A small lamp's flame is set by a vertical 1.5 mm brass wire that comes down into its hollow foot. This part is the finger grip on the wire's lower end.

Heights are from the table:
- The wire ends at 5.2 mm in its normal setting. It moves 1 mm up and 5 mm down from there.
- It comes out of a fixed guide tube, 2.3 mm outside and 1.7 mm inside, whose lower end is at 9.5 mm. The grip must stop the upstroke against that end.
- The ceiling of the hollow is at 10 mm. Its side wall is 13.1 mm from the wire at the nearest place.
- The lamp must stand flat at every setting.
- Fingertips push, pull and turn the grip. A 20 N push or pull must not shift it on the wire.
- It is fitted last, from below, with the wire already in place.

The stop sets the height. The guide tube ends 4.3 mm above the wire's end, and the upstroke is 1 mm, so the button is 3.3 mm high. Its underside is level with the wire's end, and fully down it is still 0.2 mm off the table.

It is turned from C360 brass in one chucking. The grip is a disc 11 mm across and 1.8 mm thick, with 36 straight grooves for turning. Above it a 4 mm hub meets the guide tube. Because the hub is narrow, 2 mm stays free between disc and ceiling even at the top of the stroke, so a fingernail can get behind the disc and pull.

The 1.6 mm hole leaves 0.05 mm round the wire for soft solder. Over the full height, 20 N shears the joint with 20 / (π x 1.5 x 3.3) = 1.3 MPa.

The model, in CadQuery:

```python
"""Pricker button; heights from its underside, which is 5.2 above the table in the normal setting."""

import cadquery as cq

EDGE = 0.3  # break on turned edges
KNOB_KNURL = 0.25
KNOB_GROOVE = (0.05, 0.5)
BUTTON_D, BUTTON_T, BUTTON_H, HUB_D, BUTTON_HOLE = 11, 1.8, 3.3, 4, 1.6
BUTTON_TEETH = 36


def half_section(*places):
    """A half section through these (diameter, height)."""
    return cq.Workplane("XZ").polyline([(d / 2, z) for d, z in places]).close()


def serrations(d, count, depth, root, mouth, height):
    """Straight grooves round a rim, by their widths at root and mouth."""
    outer = 2 * mouth - root  # flanks carried on past the rim by the depth
    groove = (
        cq.Workplane("XY")
        .polyline([(-depth, -root / 2), (depth, -outer / 2), (depth, outer / 2), (-depth, root / 2)])
        .close()
        .extrude(height)
        .val()
    )
    return cq.Workplane("XY").polarArray(d / 2, 0, 360, count).eachpoint(lambda loc: groove.moved(loc))


part = half_section(
    (BUTTON_HOLE, 0),
    (BUTTON_D - 2 * EDGE, 0),
    (BUTTON_D, EDGE),
    (BUTTON_D, BUTTON_T),
    (HUB_D, BUTTON_T),
    (HUB_D, BUTTON_H),
    (BUTTON_HOLE, BUTTON_H),
).revolve(360, (0, 0), (0, 1))

result = part.cut(serrations(BUTTON_D, BUTTON_TEETH, KNOB_KNURL, *KNOB_GROOVE, BUTTON_T))
```
